- Carries the drum of a tape roll between two stands, and passes its braking torque to a friction disc behind the rear stand.
- All places in mm along the axis from the middle of the tape, rear positive.
- Bearings: two 688 (8 x 16 x 5), inner faces at -36 and 36; their inner rings are about 10.5 across. The front stand ends at -45.
- Drum: aluminium web from -3 to 5, bore 14, fixed for good; the shaft enters from the front.
- Brake disc: from 50 to 52, with a D-shaped hole, flat 3.3 from the axis; it must slide.
- A spring seat with an 8.2 bore slides as far as 57.5.
- An M6 lock nut, 7 high, sets the spring; its front face travels from 80 to 99.
- Loads: 0.55 N m, 75 N of spring pull to the rear, under 20 N across. Dry room, five a year.

The neighbours ask for a different diameter at almost every step, so this is a turned part. In 303 it needs no plating on its journals.

The journals are 7.99 mm for the 688 bearings. At ±36 mm, shoulders 10.5 mm across touch only the inner rings. The rear one passes the spring's 75 N into its bearing.

The drum is pressed on: 14.04 mm in a 14 mm bore, over 8 mm. Behind that seat the shaft is 13.5 mm, so it passes through the bore freely. In front, a 20.5 mm collar stops the web at -3 mm. A 2 mm radius blends it into the 16 mm body.

Bending is slight: 20 N over 77 mm between bearings gives 385 N mm, under 2 MPa even in the 13.5 mm part.

From 46 to 58 mm a flat, 3.2 mm from the axis, turns the brake disc and still lets it slide. The M6 part runs from there to 110 mm, so the nut stays on full thread at its loosest setting, where it ends at 106 mm.

The part in CadQuery (millimetres):

```python
"""Supply shaft."""

import cadquery as cq

B688 = (8, 16, 5)
LEAD_IN = 0.4
JOURNAL = 0.01  # off a shaft that is pushed into a bearing, g6
STAND_T = 9
STAND_Y = 36
DRUM_WEB, DRUM_BORE, DRUM_PRESS = (-3, 5), 14, 0.04
SUPPLY_BODY, SUPPLY_SHOULDER, SUPPLY_SHOULDER_L = 16, 10.5, 1
SUPPLY_COLLAR, SUPPLY_COLLAR_L, SUPPLY_BLEND = 20.5, 0.4, 2  # the blend into the drum's web ends in a thin land
SUPPLY_REAR, SUPPLY_FLAT, SUPPLY_FLAT_Y, SUPPLY_THREAD_Y, SUPPLY_END = 13.5, 3.2, 46, 58, 110
STAND_OUT = STAND_Y + STAND_T

journal, body = B688[0] - JOURNAL, STAND_Y - SUPPLY_SHOULDER_L
collar = DRUM_WEB[0] - SUPPLY_COLLAR_L
seat = DRUM_BORE + DRUM_PRESS

shaft = (
    cq.Workplane("XZ")
    .moveTo(0, -STAND_OUT)
    .lineTo(journal / 2 - LEAD_IN, -STAND_OUT)
    .lineTo(journal / 2, -STAND_OUT + LEAD_IN)
    .lineTo(journal / 2, -STAND_Y)
    .lineTo(SUPPLY_SHOULDER / 2, -STAND_Y)
    .lineTo(SUPPLY_SHOULDER / 2, -body)
    .lineTo(SUPPLY_BODY / 2, -body)
    .lineTo(SUPPLY_BODY / 2, collar - SUPPLY_BLEND)
    .tangentArcPoint((SUPPLY_BODY / 2 + SUPPLY_BLEND, collar), relative=False)
    .lineTo(SUPPLY_COLLAR / 2, collar)
    .lineTo(SUPPLY_COLLAR / 2, DRUM_WEB[0])
    .lineTo(seat / 2, DRUM_WEB[0])
    .lineTo(seat / 2, DRUM_WEB[1])
    .lineTo(SUPPLY_REAR / 2, DRUM_WEB[1])
    .lineTo(SUPPLY_REAR / 2, body)
    .lineTo(SUPPLY_SHOULDER / 2, body)
    .lineTo(SUPPLY_SHOULDER / 2, STAND_Y)
    .lineTo(journal / 2, STAND_Y)
    .lineTo(journal / 2, SUPPLY_THREAD_Y - LEAD_IN)
    .lineTo(journal / 2 - LEAD_IN, SUPPLY_THREAD_Y)
    .lineTo(6 / 2, SUPPLY_THREAD_Y)
    .lineTo(6 / 2, SUPPLY_END - LEAD_IN)
    .lineTo(6 / 2 - LEAD_IN, SUPPLY_END)
    .lineTo(0, SUPPLY_END)
    .close()
    .revolve(360, (0, 0, 0), (0, 1, 0))
)

# drives the brake disc
flat = cq.Workplane("XY", origin=(SUPPLY_FLAT, 0, SUPPLY_FLAT_Y)).box(
    journal, 2 * journal, SUPPLY_THREAD_Y - SUPPLY_FLAT_Y, centered=(False, True, False)
)

result = shaft.cut(flat)
```
